- Job: stiffens the hub disc of a glass lifter against its boss, and offers a low suspension point when the lift arm is off.
- Datum: the disc's front face and the boss's axis. Disc radius 150 mm; boss 75 mm diameter, 70 mm high.
- The suspension point takes a 19 mm shackle bolt, 198 mm above the axis and 38 mm in front of the face. The shackle is 34 mm wide inside.
- Beyond a radius of 158 mm, a cover turns behind the part. It stands 1.4 mm in front of the disc's face. From a radius of 212 mm, a vacuum gauge turns with it and stands 8.3 mm in front of that face.
- With the lift arm on, the hub tilts about an axis 80 mm up and 34 mm out. The arm's lower end stays 165 mm from that axis.
- Load: 6.7 kN, pulling up and about 38° outward; twice that in the test. 200 a year.

One plate on edge can be both rib and eye. It is laser-cut from 12.7 mm S355 and welded to disc and boss.

The foot runs 108 mm along the disc, from the boss to just inside the disc's edge, and the inner end is welded 57 mm up the boss. Past the disc the rear edge steps forward to 8 mm. Without the step the turning cover would hit it; with it, 6.6 mm remain.

The eye is 21 mm for the 19 mm bolt and has at least 19 mm of steel around it. The head is rounded and stays within about 148 mm of the tilt axis, so it swings clear of the lift arm. The rounding also lets the gauge turn past, about 3 mm from the head; a square rear corner would hit it.

The section bent hardest is just above the step, about 58 mm wide. The outward part of the pull, 4.1 kN, acts 44 mm above it: 4,100 × 44 / 7,100 = 25 MPa. The upward part, 5.3 kN, adds 5,300 / (58 × 12.7) = 7 MPa, which makes 32 MPa. Across the eye only 39 mm of steel is left, which takes the whole pull: 6,700 / (39 × 12.7) = 14 MPa. Even at twice the load, with 64 MPa above the step, that is far below yield.

The model, in CadQuery:

```python
"""Centre rib. Runs up from the boss and ends in the low suspension eye; x is the height over the disc."""

import cadquery as cq

PLATE = 12.7
BOSS_D = 75
BRACE_H = 57.15
EYE_D = 21
LOW_EYE = 198
LOW_EYE_RISE = 38


def outline(corners):
    """A face through corners (x, y) or (x, y, radius)."""
    points = [c[:2] for c in corners]
    sketch = cq.Sketch().polygon(points + points[:1])
    for x, y, radius in (c for c in corners if len(c) > 2):
        sketch = sketch.reset().vertices(cq.selectors.NearestToPointSelector((x, y, 0))).fillet(radius)
    return sketch.reset()


def plate(corners, thickness, holes=()):
    """A flat plate with holes (x, y, diameter)."""
    part = cq.Workplane("XY").placeSketch(outline(corners)).extrude(thickness)
    for x, y, d in holes:
        part = part.cut(cq.Workplane("XY").center(x, y).circle(d / 2).extrude(thickness))
    return part


corners = [(0, BOSS_D / 2), (BRACE_H, BOSS_D / 2), (LOW_EYE_RISE + 30, 170, 60), (LOW_EYE_RISE + 30, LOW_EYE + 30, 29),
           (LOW_EYE_RISE - 30, LOW_EYE + 30, 29), (LOW_EYE_RISE - 30, 154, 6), (0, 146)]

result = plate(corners, PLATE, [(LOW_EYE_RISE, LOW_EYE, EYE_D)])
```
